A mixer's clamp plate slides on two upright posts, then swings aside about this one. Heights are from this post's foot.

- Base: a seat 22 mm across and 3 mm deep, with a 9 mm hole for an M8 bolt from below. A 3 mm dowel stands 5 mm up, 7.5 mm from the axis, on the side away from the knob.
- Collar on the plate: bore 22 mm, from 20 mm below to 24 mm above the axis of its knob's M8 stud, which points at the post.
- The stud clamps at any height from 200 to 342 mm, where the plate is on both posts. Marks from the stud must not hinder the collar.
- The plate's underside is 26 mm below the stud. It may swing only above the other post's top, at 347 mm, and must stay up by itself at any angle.
- Plate: 13 N, centred 167.5 mm from the post.
- Wiped with ethanol. 1,000 a year.

One stud does two jobs here: it clamps the plate and parks it. The post is stainless 303, which resists ethanol and machines well, ground to 21.8 mm for the 22 mm bore.

A slot 9 mm wide and 1.9 mm deep runs from 153.5 to 374 mm. It gives the 8 mm stud a flat floor, so that its marks stay below the sliding surface. Above it, a ring groove with an 18 mm floor runs from 378 to 394 mm. The 4 mm of full metal between them leaves the groove's lower edge unbroken, so it carries the stud at every angle. Two turns of the knob, 2.5 mm, lift the stud over that land.

Parked, the stud sits at 382 mm and the plate clears the other post by 9 mm. The post is 406 mm long, so the collar is still fully on it. The foot has an M8 thread in a hole 20 mm deep and a 3.1 mm dowel hole opposite the slot, which keeps the slot facing the knob.

CAD program (OpenSCAD, mm):

```openscad
// Long post, its foot at z = 0. LONG_TOP, GROOVE_Z, SLOT_Z and SLOT_TOP are heights above the bench, which lies POST_Z = 21 below the foot.

$fn = 96;

FOOT_H = 14;
BASE_T = 10;
BASE_TOP = FOOT_H + BASE_T;
POST_M = 8;
POST_BORE = 22;
LONG_TOP = 427;
POST_CHAMFER = 0.8;
POST_CENTRE = 5;
POST_D = POST_BORE - 0.2;
POST_SEAT = 3;
POST_THREAD = 20;
DOWEL_AT = 7.5;
DOWEL_HOLE = 3.1;
DOWEL_DEPTH = 6;
POST_Z = BASE_TOP - POST_SEAT;
GROOVE_D = 18;
GROOVE_Z = 399;
GROOVE_W = 16;
SLOT_W = 9;
SLOT_Z = 179;
SLOT_TOP = GROOVE_Z - 4 - SLOT_W / 2;  // the slot stops short, so the groove's flank is unbroken
eps = 0.01;

module make_post(top) {
    length = top - POST_Z;
    r = POST_D / 2;
    difference() {
        rotate_extrude()
            polygon([
                [0, 0],
                [r - POST_CHAMFER, 0],
                [r, POST_CHAMFER],
                [r, length - POST_CHAMFER],
                [r - POST_CHAMFER, length],
                [0, length]
            ]);
        translate([0, 0, -eps])
            cylinder(d = POST_M, h = POST_THREAD + eps);
        translate([0, 0, length - POST_CENTRE / 2])
            cylinder(r1 = 0, r2 = POST_CENTRE / 2 + eps, h = POST_CENTRE / 2 + eps);
    }
}

// ring groove that carries the parked plate
module groove() {
    translate([0, 0, GROOVE_Z - POST_Z])
        linear_extrude(GROOVE_W)
            difference() {
                circle(d = POST_BORE);
                circle(d = GROOVE_D);
            }
}

// slot that guides the knob's stud
module slot() {
    translate([-GROOVE_D / 2 - POST_D, 0, -POST_Z])
        rotate([90, 0, 90])
            linear_extrude(POST_D)
                hull()
                    for (z = [SLOT_Z, SLOT_TOP])
                        translate([0, z])
                            circle(d = SLOT_W);
}

difference() {
    make_post(LONG_TOP);
    groove();
    slot();
    translate([DOWEL_AT, 0, -eps])
        cylinder(d = DOWEL_HOLE, h = DOWEL_DEPTH + eps);
}
```
